For a miniature outer-rotor motor, we need the ring that carries the magnets and closes their magnetic circuit. Zero is the face where it sits on the aluminium end cap; heights go up from there.

The cap centres it with a 9.27 mm spigot, 0.5 mm high. Twelve arc magnets, 2.6 mm high, must stand from 1.25 to 3.85 mm, with their backs on a 9.27 mm circle and their inner faces on an 8.5 mm circle. They give up to 0.95 T in the air gap. A fixed flange lies above at 4.9 mm. A propeller cup slides over the outside from below; it has a 10.62 mm bore with ribs that grip 10.5 mm.

Free speed reaches 65,000 rpm, with magnets of 0.017 g each. All parts must run concentric. Four motors per craft make 200,000 rings a year.

The ring has to carry flux, so it is steel, and a free-cutting grade suits a small part turned in this number. The inside is bored and back-bored in one chucking, so the magnets and the cap's seat share an axis.

The outside is 10.5 mm for the propeller and the bore 9.3 mm for the magnets, which leaves a 0.6 mm wall. Half a pole's flux passes through it: at most 0.95 T × 2.2 mm / 2 / 0.6 mm = 1.7 T, below saturation at about 2 T. Strength isn't the limit. At 65,000 rpm the ring's own mass and the magnets together give about 13 MPa.

A rib inside, 0.6 mm wide and 0.15 mm high, forms the shoulder at 1.25 mm on which the magnets stand, so no gauge is needed to set their height. The ring is 4.6 mm long and ends 0.3 mm short of the fixed flange. It is blackened against rust.

The part in CadQuery (millimetres):

```python
"""Flux ring. z = 0 is the motor's mounting face; the face on the end cap, the brief's zero, is at z = -6.5."""

import cadquery as cq

PLATES = 6
PLATE_T = 0.35
STACK_TOP = -2.9
MAGNET_H = 2.6
MAGNET_SEAT = STACK_TOP - (PLATES * PLATE_T + MAGNET_H) / 2  # the flux ring's shoulder, on which they stand
BELL_D, BELL_BORE, BELL_NECK, BELL_RIM, BELL_END = 10.5, 9.3, 9.3, -1.9, -7
LEDGE_D, LEDGE_W = 9, 0.6  # the rib that forms the shoulder, between the magnets' seat and the cap's
CAP_FLANGE = 0.5


def turned(*profile):
    """A round piece from its half section (radius, z)."""
    return cq.Workplane("XZ").polyline(profile).close().revolve(360, (0, 0, 0), (0, 1, 0))


seat, ledge = BELL_END + CAP_FLANGE, MAGNET_SEAT - LEDGE_W

result = turned(
    (BELL_NECK / 2, seat),
    (BELL_D / 2, seat),
    (BELL_D / 2, BELL_RIM),
    (BELL_BORE / 2, BELL_RIM),
    (BELL_BORE / 2, MAGNET_SEAT),
    (LEDGE_D / 2, MAGNET_SEAT),
    (LEDGE_D / 2, ledge),
    (BELL_NECK / 2, ledge),
)
```
